A robot's fingertip must feel a touch of 3 g and also pinch with 12 N. Its metal back carries a magnetic field sensor, which reads a magnet 3 mm across and 1 mm thick held in the soft part below. From the end joint's axis (along, up), the metal's lower edge runs from (8.8, -5) to (10.2, -0.4), level to (19.2, -0.4), then rises forward at 63° to the back. Behind it the metal's floor lies at -5, on two side walls with an open channel 12.5 mm wide between them. In that channel the middle segment's tongue turns about the axis, with a radius of 6.8 mm, and the soft part must clear it. The soft part is glued to the metal. The magnet belongs at 14.2 mm along, with its upper face 1 mm under the level edge. The metal is 16.4 mm wide, and the finger may end no further than 25 mm from the axis. 48,000 a year.

The soft part is both the grip and the spring of the sensor: a touch shifts the magnet, and the field changes. Silicone suits that because it is soft and springs back well. It is pressed in a mould.

The top follows the metal's edge exactly, so the two make one smooth finger that ends in a dome 22 mm from the joint. In front of 19.2 mm the seam climbs to the back, which leaves the very tip all silicone for picking up small things. A silicone adhesive holds the part on the metal, as other glues hardly stick to silicone.

The magnet sits in a round pocket from above, 2 mm deep, so it rests on the floor with the asked 1 mm free over it. The pocket is 2.8 mm across for a 3 mm magnet, and the silicone's stretch grips it. About 4.5 mm of silicone remains below, which cushions a 12 N pinch and lets the magnet move.

The rear face starts 4.9 mm from the joint and leans away from it. Its upper edge, at (4.9, -5), is 7.0 mm from the axis and so clears the tongue by 0.2 mm.

CAD program (FreeCAD, mm):

```python
"""Soft fingertip."""

import math

import FreeCAD as App
import Part
from FreeCAD import Vector

DRAFT = 1  # degrees, on die-cast and moulded walls
FLOOR = 5
TONGUE = 6.8
FULLNESS = 2.8
EAR = 5
FINGERTIP = ((-EAR - 1, 8.2, 8.6, 7.5), (6, 8.2, 7.8, 7.4), (22, 7.9, 6.6, 6.6))  # along, half width, back, pad
DOME = 8.5
PAD = 4.9
BOARD = 14.2
NOSE = 19.2
TIP_SEAM = -0.4
TACTILE_MAGNET = (3, 1)


def tan(degrees):
    return math.tan(math.radians(degrees))


def spline(points, first, last):
    """A smooth cubic edge through the points at parameters 0, 1, 2..., with the given derivatives at its ends."""
    n = len(points) - 1
    slopes, shares = [first], [0]
    for before, after in zip(points, points[2:]):
        shares.append(1 / (4 - shares[-1]))
        slopes.append(((after - before) * 3 - slopes[-1]) * shares[-1])
    slopes.append(last)
    for k in range(n - 1, 0, -1):
        slopes[k] = slopes[k] - slopes[k + 1] * shares[k]
    leaving = [p + s * (1 / 3) for p, s in zip(points, slopes)]
    arriving = [p - s * (1 / 3) for p, s in zip(points, slopes)]
    poles = [points[0], leaving[0]]
    poles += [leaving[k] * 2 - arriving[k + 1] for k in range(1, n)]
    poles += [arriving[n], points[n]]
    curve = Part.BSplineCurve()
    curve.buildFromPolesMultsKnots(poles, [4] + [1] * (n - 1) + [4], [float(k) for k in range(n + 1)], False, 3)
    return curve.toShape()


def arch(x, half, high, power, slope):
    """Half an outline across X at x, reaching high. power: 2 an ellipse, 6 nearly square. It leans in from the widest line by slope."""
    count = 12
    lean = min(slope * abs(high), 0.6 * half)
    fine = []
    for k in range(201):
        t = k * math.pi / 200
        r = abs(math.sin(t)) ** (2 / power) if 0 < k < 200 else 0
        across = (half - lean * r) * math.copysign(abs(math.cos(t)) ** (2 / power), math.cos(t))
        fine.append(Vector(x, across, r * high))
    run = [0]
    for a, b in zip(fine, fine[1:]):
        run.append(run[-1] + (b - a).Length)
    points = [fine[0]]
    for k in range(1, count):
        s = run[-1] * k / count
        i = max(j for j, length in enumerate(run) if length <= s)
        points.append(fine[i] + (fine[i + 1] - fine[i]) * ((s - run[i]) / (run[i + 1] - run[i])))
    points.append(fine[-1])
    speed = run[-1] / count / math.hypot(lean, high)
    return spline(points, Vector(0, -lean, high) * speed, Vector(0, -lean, -high) * speed)


def section(x, half, back, pad, upper, lower, slope):
    return Part.Wire([arch(x, half, back, upper, slope), arch(x, half, -pad, lower, slope)])


def rounded(row, following, depth):
    """Rows that close an end over depth with a dome."""
    out = []
    for f in (0.12, 0.2, 0.3, 0.4, 0.5, 0.6, 0.7, 0.8, 0.87, 0.93, 0.97, 0.99, 1):
        share = depth * (1 - math.sqrt(1 - f * f)) / (following[0] - row[0])
        x, half, back, pad = (a + (b - a) * share for a, b in zip(row[:4], following))
        out.append((x, half * f, back * f, pad * f, *row[4:]))
    return out


def even(rows, count):
    """Rows at even steps, on curves that pass through the given ones and never overshoot them."""
    steps = [math.hypot(b[0] - a[0], max(abs(v - u) for u, v in zip(a[1:4], b[1:4]))) for a, b in zip(rows, rows[1:])]
    rates = [[(v - u) / h for u, v in zip(a, b)] for a, b, h in zip(rows, rows[1:], steps)]
    slopes = [rates[0]]
    for a, b in zip(rates, rates[1:]):
        slopes.append([2 * p * q / (p + q) if p * q > 0 else 0 for p, q in zip(a, b)])
    slopes.append(rates[-1])
    out = []
    for i in range(count):
        s, k = i * sum(steps) / (count - 1), 0
        while k < len(steps) - 1 and s > steps[k]:
            s, k = s - steps[k], k + 1
        t, h = s / steps[k], steps[k]
        out.append([
            (1 + 2 * t) * (1 - t) ** 2 * a + t * (1 - t) ** 2 * h * p + t * t * (3 - 2 * t) * b + t * t * (t - 1) * h * q
            for a, b, p, q in zip(rows[k], rows[k + 1], slopes[k], slopes[k + 1])
        ])
    return out


def body(rows, dome, count):
    """A smooth solid along X through rows (x, half width, back, pad, upper power, lower power), closed by a dome at its end."""
    rows = even(rows[:-1] + rounded(rows[-1], rows[-2], -dome)[::-1], count)
    wires = []
    for k, row in enumerate(rows):
        a, b = rows[max(k - 1, 0)], rows[min(k + 1, len(rows) - 1)]
        steep = min(math.hypot(1, abs(b[1] - a[1]) / (b[0] - a[0])), 4)
        wires.append(section(*row, tan(1.5 * DRAFT) * steep))
    return Part.makeLoft(wires, True, False, False, 8)


def tip_skin():
    rows = [(x, half, back, pad, FULLNESS, 3.4 if x < 10 else 2.6) for x, half, back, pad in FINGERTIP]
    return body(rows, DOME, 24)


def tip_seam():
    """The line between the metal back and the silicone, seen from the side."""
    return [(TONGUE + 2, -FLOOR), (TONGUE + 3.4, TIP_SEAM), (NOSE, TIP_SEAM), (NOSE + 7, TIP_SEAM + 14)]


def soft_tip_outline():
    return [(PAD + 7, -15), (PAD, -FLOOR - 0.5), (PAD, -FLOOR), *tip_seam(), (NOSE + 7, -15)]


def soft_tip():
    d, thick = TACTILE_MAGNET
    points = [Vector(x, -15, z) for x, z in soft_tip_outline()]
    side = Part.Face(Part.makePolygon(points + points[:1])).extrude(Vector(0, 30, 0))
    magnet = Part.makeCylinder((d - 0.2) / 2, 0.4 + 1 + thick, Vector(BOARD, 0, TIP_SEAM - 1 - thick))
    return tip_skin().common(side).cut(magnet)


result = soft_tip()
Part.show(result)
```
